- Holds the stem's plastic guide on the end of a finished, sealed vacuum interrupter.
- Datum: the end cap's flat steel face, z = 0, pointing outward. It is free from 41 to 54 mm diameter. Inside that, the cap rises to z = 4.
- Guide: a 39 mm flange from z = 4 to z = 6, and a 26 mm body that continues to z = 7.
- Ten studs, 3.1 mm across, stand on the flange on a 33 mm circle, up to z = 7.
- Midway between two studs the flange has a round notch of 3.1 mm radius. It reaches in to 17.7 mm from the axis at z = 6 and slopes outward at 45° below. It fixes the guide's angle.
- Loads from the guide, to be held without play: up to 20 N·m of twist, and 200 N sideways, a fitter's push on the stem's end, applied up to 28 mm above the datum.
- The sealed tube must not be pressed or bent, and the guide must stay cool.
- A 630 A conductor runs through the middle.
- 30,000 a year.

Crimping or screwing would load the sealed tube, so the retainer is formed beforehand and only laser stitched round its rim where it lies. Short stitches in thin steel put little heat into the plastic. The steel is 304L, which is non-magnetic round the conductor.

It is a drawn cup, 45 mm across, 7 mm high and 1 mm thick. Its floor lies against the guide's flange at z = 6, so the flange is held between retainer and cap. The 26.3 mm hole clears the guide's body.

Ten 3 mm holes take the 3.1 mm studs as a press fit, with no play. At 20 N·m each stud carries 20 / (10 × 0.0165) = 121 N.

A dent of 1.8 mm radius crosses the corner at 45°, midway between two holes. Inside, it stands out as a 2.8 mm radius, which enters the flange's notch with 0.3 mm to spare, so the guide goes in at one angle only. The dent is struck in the restrike, and the holes are pierced after drawing.

CAD program (FreeCAD, mm):

```python
"""Guide retainer. Ready-formed cup; its dent indexes the guide, and its holes grip the guide's studs and take their torque.

Drawn upside down: z = 0 is the outer face of the floor, and the rim at z = 7 lies on the end cap's flat face, the datum.
"""

import FreeCAD as App
import Part
from FreeCAD import Vector

RETAINER_D, RETAINER_H, RETAINER_R = 45, 7, 3
RETAINER_T = 1
DENT_R, DENT_DROP, DENT_ANGLE, DENT_BLEND = 1.8, 4, 45, 0.5
PUNCHED_PLAY = 0.3
GUIDE_D = 26
STUDS = 10
STUD_HOLE = 3
STUD_CIRCLE = 33
RETAINER_HOLE = GUIDE_D + PUNCHED_PLAY


def rounded_disc(radius, z, corner):
    """Disc from z up to the retainer's rim, with a rounded bottom edge."""
    disc = Part.makeCylinder(radius, RETAINER_H - z, Vector(0, 0, z))
    bottom = [e for e in disc.Edges
              if isinstance(e.Curve, Part.Circle) and abs(e.CenterOfMass.z - z) < 1e-6]
    return disc.makeFillet(corner, bottom)


def dent(radius):
    """Rounded bar that lies across the retainer's corner."""
    bar = Part.makeCylinder(radius, 2 * RETAINER_H, Vector(0, DENT_R, -RETAINER_H))
    # Keep the bar's seam outside the retainer
    bar = bar.rotated(Vector(0, DENT_R, 0), Vector(0, 0, 1), 90)
    place = App.Placement(Vector(0, RETAINER_D / 2, DENT_DROP),
                          App.Rotation(Vector(1, 0, 0), -DENT_ANGLE))
    return bar.transformed(place.toMatrix())


r, t = RETAINER_D / 2, RETAINER_T

# The bar left out of the cavity is the bulge behind the dent
cavity = rounded_disc(r - t, t, RETAINER_R - t).cut(dent(DENT_R + t))
part = rounded_disc(r, 0, RETAINER_R).cut(cavity)
part = part.cut(Part.makeCylinder(RETAINER_HOLE / 2, RETAINER_H, Vector(0, 0, -t)))
part = part.cut(dent(DENT_R))

middle = Part.Vertex(0, r - DENT_DROP / 2, DENT_DROP / 2)
hollow = min(part.Faces, key=lambda face: face.distToShape(middle)[0])
part = part.makeFillet(DENT_BLEND, hollow.Edges)

for i in range(STUDS):
    hole = Part.makeCylinder(STUD_HOLE / 2, RETAINER_H, Vector(STUD_CIRCLE / 2, 0, -t))
    part = part.cut(hole.rotated(Vector(0, 0, 0), Vector(0, 0, 1), i * 360 / STUDS))

result = part
Part.show(result)
```
